- Fits a weather station onto the top of an instrument mast.
- Mast: aluminium tube, 30 mm outside and 24 mm inside. Its top end is the datum; the last stretch is left bare of paint.
- Station: screws onto a male 1"-14 UNS marine thread, with a nut 22 mm deep. It sits on a flat shoulder, and its top is 131 mm above that.
- One 4 mm cable runs from the station down inside the mast.
- Load: somebody may pull 150 N sideways at the station's top.
- Open sea air, sun, constant shaking.
- 20 a year.

A cap over the tube is better than a plug inside it: rain runs off outside, and the cable keeps the bore to itself. So the lower part is a socket, 40 mm outside and 30.4 mm inside, which leaves a 0.2 mm glue line round the mast. It reaches 24 mm down, with a wall of 4.8 mm.

A 10 mm solid floor rests on the tube's end and forms the shoulder for the station. Above it stands 20 mm of 1"-14 thread, 2 mm less than the nut's depth, so the station seats on the shoulder. A 14 mm bore passes the cable.

The weakest place is the relief under the thread, 22.6 mm across. 150 N at 131 mm bends it with 20 N m; over 966 mm³ that is 20 MPa, less than half of what PVC stands.

PVC also doesn't corrode against aluminium. Every surface is round, so the part is turned from bar, and 20 a year justify no mould.

The model, in CadQuery:

```python
"""Station adapter."""

import cadquery as cq

BOND = 0.2
POLE_D = 30
HEAD_THREAD, HEAD_THREAD_L, HEAD_BORE = (25.4, 1.814), 20, 14  # marine mount, 1"-14 UNS
COLLET = (40, 34, 24)

POLE_FIT = POLE_D + 2 * BOND  # a glue line round the bare end of the mast
HEAD_RELIEF = (22.6, 3.5)


def relief(size, z0):
    return (
        cq.Workplane("XY", origin=(0, 0, z0))
        .circle((size[0] + 5) / 2)
        .circle(size[0] / 2)
        .extrude(size[1])
    )


def adapter(d, length, depth):
    """z = 0 is the top of the pole."""
    top = length - depth
    return (
        cq.Workplane("XY", origin=(0, 0, -depth))
        .circle(d / 2)
        .extrude(length)
        .faces("<Z").edges().chamfer(1)
        .faces(">Z").edges().chamfer(0.5)
        .faces(">Z").workplane()
        .circle(HEAD_THREAD[0] / 2)
        .extrude(HEAD_THREAD_L)
        .faces(">Z").edges().chamfer(1.4)
        .faces(">Z").workplane()
        .hole(HEAD_BORE)
        .faces("<Z").workplane()
        .hole(POLE_FIT, depth)
        .faces("<Z").edges(cq.selectors.RadiusNthSelector(0)).chamfer(0.8)
        .cut(relief(HEAD_RELIEF, top))
    )


result = adapter(*COLLET)
```
